- Covers the rear of a medical cart's base: battery, supply and computer, up to 300 mm above the floor, with cables to 430 mm.
- Datum: floor under the column's axis, x to the rear. The column is 156 long and 120 wide and stays in place when the hood comes off.
- At x = −81 a front cover ends. Its top is 355 mm high there and rises rearward at 29°; its flanks stand 300 mm out at their lower edge, 128 mm high, and 295 mm at the top.
- Level rails, from 136 to 176 mm high, with upright faces and M4 threads at heights 144 and 168: side faces at y = ±296 (x = 91 and 272), rear face at x = 432 (y = ±180).
- Two M3 threads lie under the joint, at x = −52, y = ±278.
- Fittings: M32 hose on top at x = 234; on the back, 205 high, 24 mm at y = 150 and 22 mm at y = 205 and 255.
- Keep within x = 450, y = ±310 and 500 high.
- Wiped with alcohol. 10 a year.

Ten large shells a year suit a sheet formed over a simple mould, so the hood is 3 mm ABS, thermoformed, trimmed and painted.

Forming asks for draft and round edges. The walls lean 1.2°, and the outer edges have a radius of 9 mm. The rails' faces are upright, so the leaning wall stands 0.7 mm off at the lower screws and 0.2 mm at the upper ones. A 0.5 mm shim at the lower row takes that up.

The top carries on the front cover's 29° slope and levels out at 490 mm, 60 mm above the highest cables.

The column can't be removed for service, so its cutout is open to the front and the hood slides off to the rear. The cutout is 126 mm wide, with 3 mm free on each side and 5 mm behind.

Twelve M4 screws hold the skirt, and two M3 screws keep the joint flush. A draw this deep thins the whole sheet. The hood has about 0.82 m² of skin, and the mould's front wall, which is trimmed off to leave the hood open there, takes another 0.14 m². These 0.96 m² come from a footprint of 0.31 m², 3.1 times less. A 3 mm sheet would end just under 1 mm on average, so the sheet has to start at about 9.5 mm to leave walls of 3 mm on average. It thins most at the corners, so the first one has to be measured there.

The model, in FreeCAD:

```python
"""Hood."""

import FreeCAD as App
import Part
from FreeCAD import Vector
from math import cos, radians, sin, tan

X, Y, Z = Vector(1, 0, 0), Vector(0, 1, 0), Vector(0, 0, 1)
SIDES = (-1, 1)
CLEAR = {1.6: 1.8, 2: 2.4, 3: 3.4, 4: 4.5, 5: 5.5, 6: 6.6, 8: 9, 12: 13}
WALL = 3  # all covers
DRAFT = 1.2  # upright walls of the formed covers
TOE_X, SEAM_X, BACK_X = -216, -80, 436
BASE_Y, ROOF_Y = 300, 230
SKIRT_Z, SEAM_Z, SHOULDER_Z, ROOF_Z = 128, 356, 377, 490
SLOPE, BASE_EDGE, BASE_SEAM = 29, 9, 2
COLUMN_GAP = 3
SCREW_ROWS = (144, 168)
HOOD_SCREWS_X = (91, 272)
BACK_SCREW_Y = 180
HOOD_TOP_SCREW = (-52, 278)
HOSE_BASE_X = 234
HOSE_THREAD = 32
INLET_Y, SWITCH_Y, RESET_Y, INLET_Z, INLET_D, PANEL_HOLE = 150, 205, 255, 205, 24, 22.5  # on the back wall, just over its rail
OUTER_L = 156
OUTER_W = 120


def drill(points, way, d, depth):
    """Holes that enter at the points and run along way."""
    return [Part.makeCylinder(d / 2, depth, p, way) for p in points]


def prism(points, way):
    return Part.Face(Part.makePolygon([*points, points[0]])).extrude(way)


SLOPE_WAY = Vector(-sin(radians(SLOPE)), 0, cos(radians(SLOPE)))
BACK_WAY = Vector(cos(radians(DRAFT)), 0, sin(radians(DRAFT)))


def slope_z(x):
    return SEAM_Z + (x - SEAM_X) * tan(radians(SLOPE))


def on_slope(x, y):
    return Vector(x, y, slope_z(x))


def lean_in(z):
    return (z - SKIRT_Z) * tan(radians(DRAFT))


def on_back(y):
    return Vector(BACK_X - lean_in(INLET_Z), y, INLET_Z)


def skirt_screws(xs=(), back=()):
    """Where the screws of a base cover bear, and the way that their heads face."""
    sides = [(Vector(x, s * (BASE_Y - lean_in(z - 2)), z), Y * s) for s in SIDES for x in xs for z in SCREW_ROWS]
    backs = [(Vector(BACK_X - lean_in(z - 2), y, z), X) for y in back for z in SCREW_ROWS]
    return sides + backs


HOOD_SCREWS = skirt_screws(HOOD_SCREWS_X, back=(-BACK_SCREW_Y, BACK_SCREW_Y))
HOOD_STRAP_SCREWS = [on_slope(HOOD_TOP_SCREW[0], s * HOOD_TOP_SCREW[1]) for s in SIDES]


def base_skin():
    crest = SEAM_X + (ROOF_Z - SEAM_Z) / tan(radians(SLOPE))
    toe_x = TOE_X + lean_in(slope_z(TOE_X))
    side = [(TOE_X, SKIRT_Z), (BACK_X, SKIRT_Z), (BACK_X - lean_in(ROOF_Z), ROOF_Z), (crest, ROOF_Z), (toe_x, slope_z(toe_x))]
    skin = prism([Vector(x, -BASE_Y - 10, z) for x, z in side], Y * (2 * (BASE_Y + 10)))
    half = [(BASE_Y, SKIRT_Z), (BASE_Y - lean_in(SHOULDER_Z), SHOULDER_Z), (ROOF_Y, ROOF_Z)]
    section = half + [(-y, z) for y, z in reversed(half)]
    skin = skin.common(prism([Vector(-BACK_X - 10, y, z) for y, z in section], X * (2 * (BACK_X + 10))))
    skin = skin.removeSplitter().Solids[0]
    return skin.makeFillet(BASE_EDGE, [e for e in skin.Edges if e.CenterOfMass.z > SKIRT_Z + 1])


def base_shell():
    skin = base_skin().Solids[0]
    opening = min(skin.Faces, key=lambda f: f.CenterOfMass.z)
    return skin.makeThickness([opening], -WALL, 1e-4, True, False, 0, 0)


NOTCH_X, NOTCH_Y = OUTER_L / 2 + COLUMN_GAP + 2, OUTER_W / 2 + COLUMN_GAP
NOTCH_R = 8

seam = SEAM_X + BASE_SEAM / 2
hood = base_shell().common(Part.makeBox(BACK_X - seam + 10, 2 * BASE_Y + 20, ROOF_Z - SKIRT_Z + 20, Vector(seam, -BASE_Y - 10, SKIRT_Z - 10)))

notch = Part.makeBox(4 * NOTCH_X, 2 * NOTCH_Y, ROOF_Z - SEAM_Z + 30, Vector(-3 * NOTCH_X, -NOTCH_Y, SEAM_Z - 30))
notch = notch.makeFillet(NOTCH_R, [e for e in notch.Edges if e.BoundBox.ZLength > 1])
hood = hood.cut(notch)

holes = drill([Vector(HOSE_BASE_X, 0, ROOF_Z)], -Z, HOSE_THREAD + 0.5, 2 * WALL)
holes += drill([on_back(INLET_Y) + BACK_WAY], -BACK_WAY, INLET_D + 0.5, 2 * WALL)
holes += drill([on_back(y) + BACK_WAY for y in (SWITCH_Y, RESET_Y)], -BACK_WAY, PANEL_HOLE, 2 * WALL)
holes += drill([p + SLOPE_WAY for p in HOOD_STRAP_SCREWS], -SLOPE_WAY, CLEAR[3], 2 * WALL)
for at, way in HOOD_SCREWS:
    holes += drill([at + way], -way, CLEAR[4], 2 * WALL)

result = hood.cut(holes).removeSplitter()
Part.show(result)
```
